A cap is wanted for the open end of a robot's large joints. It covers the drive board and wiring, keeps out splashes and dust, and takes knocks from people working alongside.

Heights run along the joint's axis from where the side branch crosses it. The housing is 162 mm across. Its rim is cut at 14°, highest toward the branch (0°), and crosses the axis at 68.6 mm. A foam gasket lies on it, 3 mm wide and 2 mm thick, to be pressed to 1.35. Three posts with M4 threads end at 108.4 mm, on a 138 mm circle at 60°, 180° and 300°. Wiring stands up to 95 mm within 60 mm of the axis. The branch is 160 mm across and meets the housing in a 4 mm radius, which the cap must clear.

The cap is a coloured, visible part and comes off for service. Each arm has two, so 1,000 a year.

At 1,000 a year, with a slanted rim and a coloured skin, a mould pays. PC-ABS takes knocks and needs no paint. The wall is 2.6 mm, 2.2 round the notches, and the sides have 1.5° of draft.

The posts set the height. The screw seats are 2.6 mm thick and land on them at 108.4 mm, so tightening can't crush the gasket. From there a ledge inside the cap, parallel to the slanted rim, lies 1.35 mm above the housing's edge and presses the foam.

Below the ledge a lip laps over the housing with 0.8 mm of play, so that water runs past the seam. It is 169.6 mm across. A curved shoulder from there to the dome would be solid above the ledge and about 6 mm thick, over twice the wall, so sink marks would show on the coloured skin. The outside therefore follows the ledge and the dome at 2.6 mm, which leaves a step 4 to 5 mm wide round the cap. The corner between step and dome has a 1 mm radius and is 3.7 mm thick at most. The step's outer edge has a 2.5 mm radius, so that it doesn't scrape a hand.

The top is at 121 mm, with a 12 mm edge radius. Three notches, 10 mm deep, sink the screw heads well below it, and their edges are rounded so that they don't scrape a hand.

CAD program (build123d, mm):

```python
"""Shoulder cap."""

import math
from types import SimpleNamespace as Sizes
from build123d import *

PITCH = {2.5: 0.45, 3: 0.5, 4: 0.7, 5: 0.8, 6: 1, 8: 1, 20: 1.5}  # M8 and M20 are the sockets' fine threads
CLEARANCE = {2.5: 2.9, 3: 3.4, 4: 4.5, 5: 5.5}
LEAD_IN = 0.5
SLANT = 14  # of the caps' rims
CAP_DRAFT = 1.5
NOTCH_EDGE = 1.2
STEP_CORNER, STEP_EDGE = 1, 2.5  # radii of the step between lip and dome: in its corner, and on its outer edge
CAP_SCREWS = (60, 180, 300)  # round the axis, from the branch
GASKET_SEATED = 1.35
SEAM = 2
MOTOR_LEADS, BRAKE_LEADS = 270, 90  # where they leave, from the branch
HEAD_T, HEAD_GAP = 1, 0.5  # encoder read heads
RING = Sizes(h=4.5, lip=0.8, shaft=6, hub=4.2, screw=(2.5, 4))  # encoder rings, down from their faces: each stops on its shaft's end
GEAR_PILOT = 2  # how far it stands out of a gear's output
SHOULDER_CLIP = Sizes(name="Cable clip", d=4, r=52, thread=4, post=0)
LARGE = Sizes(name="Large", bearing="6805", journal=25, bearing_d=37, bearing_w=7, shoulder=28.5, washer=1.7, washer_t=0.4, end_wall=11,
              tube_d=20, tube_bore=18, tube_seat=14, tube_fit="H6", steady=Sizes(name="6704", d=27, w=4, grams=(3.4, 2.5)), thread=3,
              motor_ring=50, output_ring=34, ring_grams=(46, 19), head=Sizes(name="iC-MU150", side=5, pole=1.5, pairs=32, tracks=3.6),
              post=35, post_r=41.5, board_d=92, board_hole=14, guide=Sizes(bore=11.4, under=3, top=5, arm=6, tongue=(5, 2.4, 15), screw=12), branch_post=15)
SMALL = Sizes(name="Small", bearing="6802", journal=15, bearing_d=24, bearing_w=5, shoulder=16.2, washer=1.1, washer_t=0.3, end_wall=7.5,
              tube_d=10, tube_bore=8, tube_seat=6.5, tube_fit="H7", steady=Sizes(name="6700", d=15, w=4, grams=(1.1, 0.8)), thread=2.5,
              motor_ring=34, output_ring=23.5, ring_grams=(24, 12), head=Sizes(name="iC-MU200", side=7, pole=2, pairs=16, tracks=4),
              post=24, post_r=24, board_d=56, board_hole=7.5, guide=Sizes(bore=6, under=2.5, top=4, arm=5, tongue=(3.5, 1.8, 9), screw=10), branch_post=8)
CARRIER = Sizes(bore=74, hole=53, rim=76, pilot=1.5, room=26.5, screws=(60, 180, 300), screw=35, grip=29, trough=(81, 12, 4.5), pad=13.5, window=(14, 24))
FRONT_BEARING = Sizes(name="6706", bore=30, d=37, w=4, collar=32, lip=1, lip_d=35, proud=0.2, grams=(4.6, 3.4))
BEARING_COVER = Sizes(d=49.5, t=2.5, recess=50, pcd=42.5, count=4, screw=(2.5, 6))
SHOULDER_BRAKE = Sizes(name="Shoulder", rear=LARGE, d=72, l=22, pcd=64, screw=30, nm=4.5, watts=10, grams=(450, 45), leads=50)
SMALL_BRAKE = Sizes(name="Small", rear=SMALL, d=42, l=12, pcd=36, screw=16, nm=0.35, watts=3, grams=(85, 10), leads=30)


def joint_size(name, rear, brake, shell, cap, gear, motor, flange, sleeve):
    """One size of joint. Its axis is z, toward the cap; the branch leaves along +x at z = 0."""
    j = Sizes(name=name, rear=rear, brake=brake, cap=cap, gear=gear, motor=motor, flange=flange, sleeve=sleeve, **shell)
    j.lip_z, j.band_z = j.end - SEAM, j.end - j.band
    j.screw_z = (j.lip_z + j.band_z) / 2
    j.gear_z = j.end + LEAD_IN + gear.thread + gear.flange_t
    j.seat_z = j.gear_z + sleeve.flange_t
    j.output_z = j.gear_z - gear.nose
    j.floor_z = j.output_z - flange.floor
    j.recess_z = j.output_z - GEAR_PILOT - 0.3
    j.mouth_z = j.recess_z - rear.tube_seat - 1
    j.input_z = j.gear_z + gear.depth + gear.stub
    j.body_z = j.gear_z + gear.depth + (FRONT_BEARING.lip + FRONT_BEARING.w + BEARING_COVER.t if gear.is_open else 1)
    j.rotor_z = j.body_z + motor.coil - 1 if gear.is_open else j.input_z + 1.5
    j.stack_z = j.rotor_z + 2
    j.coil_z = j.stack_z + motor.stack + motor.coil
    j.bearing_z = j.coil_z + 1.5
    j.back_z = j.bearing_z + rear.end_wall
    j.foot_z = j.back_z - CARRIER.pilot * (rear is LARGE)
    j.board_z = j.back_z + rear.post
    j.ring_z = j.board_z - HEAD_T - HEAD_GAP
    j.shaft_z = j.ring_z - RING.shaft
    j.rim_z = cap.rim + cap.lap - GASKET_SEATED / math.cos(math.radians(SLANT))
    j.post_z = cap.top - cap.notch_depth - cap.wall
    return j


SHOULDER = joint_size(
    "Shoulder", LARGE, SHOULDER_BRAKE,
    dict(d=162, wall=5, end=-90, band=18, lip_d=158.5, seat_l=12, blend=4, saddle=(-67, 21, 0.35), speed=150),
    Sizes(rim=63, top=121, top_d=157, edge=12, lip=3.8, lip_h=9, lap=7, play=0.8, wall=2.6, screw_r=69, thread=4, notch=14, notch_depth=10, posts=(40, 60, 40)),
    Sizes(size=32, is_open=False, d=147, flange_t=11, pcd=132, count=12, thread=5, screw=25, body=115, depth=32.5, stub=7, nose=25, bore=36, shaft=44, out_d=97, out_pcd=72,
          out_count=12, out_thread=5, in_d=54, in_pcd=45, in_thread=4, rated=178, average=281, peak=433, grams=(3060, 900, 400)),
    Sizes(d=100, stack=40, coil=6, gap_d=75, bore=62, rim=2.5, slots=24, nm=5.6, rpm=2500, amps=27, gauge=12, leads=70, hub_l=38, screw=45, grams=(1020, 410)),
    Sizes(d=145, collar=151, floor=9, out_screw=16, count=12, thread=5, screw=16, dowel=(4, 12), clip=SHOULDER_CLIP),
    Sizes(d=121, motor_d=107, flange_t=5))
HAND = joint_size(
    "Hand", SMALL, SMALL_BRAKE,
    dict(d=75, wall=3.5, end=-46, band=10.5, lip_d=72, seat_l=8, blend=2, saddle=(-25, 19, 0.2), speed=180),
    Sizes(rim=28.5, top=58, top_d=72, edge=5, lip=2.8, lip_h=4.5, lap=3, play=0.7, wall=1.8, screw_r=31, thread=2.5, notch=7, notch_depth=5, posts=(20, 30, 20)),
    Sizes(size=17, is_open=True, d=70, flange_t=10, pcd=64, count=8, thread=3, screw=20, body=54, depth=4.5, stub=4, nose=22, bore=14, shaft=17, out_d=45, out_pcd=34,
          out_count=8, out_thread=3, in_d=27, in_pcd=21, in_thread=2.5, rated=16, average=27, peak=37, grams=(245, 155, 65)),
    Sizes(d=50, stack=14, coil=4, gap_d=35, bore=26, rim=1.6, slots=18, nm=0.42, rpm=3800, amps=4.4, gauge=20, leads=43, hub_l=21, screw=25, grams=(126, 50)),
    Sizes(d=65, collar=68, floor=5, out_screw=10, count=8, thread=3, screw=8, dowel=(3, 6), clip=None),
    Sizes(d=58, motor_d=55, flange_t=3))
BEARING_COVER.z = HAND.body_z - BEARING_COVER.t
FRONT_BEARING.z = BEARING_COVER.z - FRONT_BEARING.w
DOWN = (Align.CENTER, Align.CENTER, Align.MAX)
OVER = Rot(180, 0, 0)


def rounded(radius):
    """Marks a corner of a profile as a radius; a plain number there is a chamfer."""
    return -radius


def half_section(profile, plane=Plane.XZ):
    """The sketch of a turned shape, from corners (diameter, z) or (diameter, z, chamfer)."""
    with BuildSketch(plane) as section:
        with BuildLine():
            Polyline(*[(d / 2, z) for d, z, *_ in profile], close=True)
        make_face()
        for d, z, size in (corner for corner in profile if len(corner) == 3):
            corner = section.vertices().sort_by_distance((d / 2, z, 0))[0]
            if size > 0:
                chamfer(corner, size)
            else:
                fillet(corner, -size)
    return section.sketch


def slanted(z):
    """The plane of a cap's rim, which rises toward the branch."""
    return Plane(Pos(0, 0, z) * Rot(0, -SLANT, 0))


def rim_outline(d):
    """A round of diameter d, as the slanted plane cuts it."""
    return dict(x_radius=d / 2 / math.cos(math.radians(SLANT)), y_radius=d / 2)


def on_face(pcd, angles, z, facing=1):
    return [Rot(0, 0, a) * Pos(pcd / 2, 0, z) * (OVER if facing < 0 else Location()) for a in angles]


def holes(places, d, depth, thread=0, through=True, sink=0, counterbore=None, reamed=False):
    """A pattern of holes. Each place lies in a hole's mouth, with z pointing out."""
    return Sizes(places=places, d=d, depth=depth, thread=thread, through=through, sink=sink, counterbore=counterbore, reamed=reamed,
                 drilled=depth + (0 if through else 1.6 * PITCH[thread] if thread else 0.6 * reamed))


def drill(*patterns):
    """Cuts patterns of holes into the part that is being built."""
    above = 0.2
    for h in patterns:
        with BuildPart() as cutter, Locations((0, 0, above)):
            Cylinder((h.thread or h.d) / 2, h.depth + above, align=DOWN)
            if h.drilled > h.depth:
                Cylinder(h.d / 2 - 0.1 * h.reamed, h.drilled + above, align=DOWN)
            if h.sink:
                Cone(0, h.sink / 2 + above, h.sink / 2 + above, align=DOWN)
            if h.counterbore:
                Cylinder(h.counterbore[0] / 2, h.counterbore[1] + above, align=DOWN)
        with Locations(*h.places):
            add(cutter.part, mode=Mode.SUBTRACT)


def cap_dome(j, wall=0):
    """The drafted cup of a cap, solid; with a wall, its inside."""
    c = j.cap
    with BuildPart() as dome:
        foot_d = c.top_d + 2 * c.top * math.tan(math.radians(CAP_DRAFT))
        revolve(half_section([(0, 0), (foot_d - 2 * wall, 0), (c.top_d - 2 * wall, c.top - wall, rounded(c.edge - wall)), (0, c.top - wall)]), Axis.Z)
        with BuildSketch(Plane.XY.offset(c.top - c.notch_depth - wall)):  # the screws' notches
            with Locations(*on_face(2 * c.screw_r + c.notch, CAP_SCREWS, 0)):
                SlotCenterToCenter(c.notch, c.notch + 1.6 * wall)
        extrude(amount=c.notch_depth + wall + 1, taper=-2, mode=Mode.SUBTRACT)
        if not wall:
            fillet(dome.edges(Select.NEW), NOTCH_EDGE)
    return dome.part


def cap_skin(j):
    c, lip_d = j.cap, j.d + 2 * j.cap.lip
    step_z = c.rim + c.lap + c.wall / math.cos(math.radians(SLANT))  # the step lies one wall above the gasket's ledge, so that nothing sinks
    with BuildPart() as skin:
        for d, z in ((lip_d, c.rim - 1), (lip_d - 0.05 * c.lip_h, step_z)):  # the lip
            with BuildSketch(slanted(z)):
                Ellipse(**rim_outline(d))
        loft(ruled=True)
        fillet(skin.edges().sort_by_distance((0, lip_d / 2, step_z))[0], STEP_EDGE)
        add(cap_dome(j))
        fillet(skin.edges().sort_by_distance((0, c.top_d / 2, step_z))[0], STEP_CORNER)
        split(bisect_by=slanted(c.rim), keep=Keep.TOP)
    return skin.part


def cap_room(j):
    with BuildPart() as room:
        for d, z in ((j.d + 2 * j.cap.play + 0.05 * j.cap.lip_h, -2), (j.d + 2 * j.cap.play, j.cap.lap)):  # the rebate over the housing and gasket
            with BuildSketch(slanted(j.cap.rim + z)):
                Ellipse(**rim_outline(d))
        loft(ruled=True)
        add(cap_dome(j, j.cap.wall))
    return room.part


def cap_holes(j):
    return holes(on_face(2 * j.cap.screw_r, CAP_SCREWS, j.cap.top - j.cap.notch_depth), CLEARANCE[j.cap.thread], j.cap.wall)


def head_radius(r):
    """The output's read head lies midway between the master track, whose size its poles set, and the nonius track inside it."""
    return round(r.head.pairs * r.head.pole / math.pi - r.head.tracks / 2, 1)


LARGE.parts = Sizes(motor_head=(22, 90), output_head=(head_radius(LARGE), 90), branch_power=(36.5, 30), branch_bus=(36, 335), shaft_power=(36.5, 205), shaft_bus=(36, 177),
                    fused_power=(37.5, 148), motor=(36.5, MOTOR_LEADS), brake=(37.5, BRAKE_LEADS))
SMALL.parts = Sizes(motor_head=(15, 0), output_head=(head_radius(SMALL), 90), branch_power=(19.5, 26), branch_bus=(21.5, 332), shaft_bus=(22, 166),
                    fused_power=(19.5, 204), motor=(19.5, MOTOR_LEADS), brake=(19.5, BRAKE_LEADS))
LARGE.lean, SMALL.lean = 0, 22  # of the trunk at each board's post, so that it clears the board's edge
LARGE.leads, LARGE.loop_r, LARGE.loop_h = Sizes(shaft_power=90, shaft_bus=60, branch_power=52, branch_bus=43), 55, 26
SMALL.leads, SMALL.loop_r, SMALL.loop_h = Sizes(shaft_power=52, shaft_bus=33, branch_power=30, branch_bus=26), 32, 14
j = SHOULDER

with BuildPart() as cap:
    add(cap_skin(j))
    add(cap_room(j), mode=Mode.SUBTRACT)
    drill(cap_holes(j))

result = cap.part
```
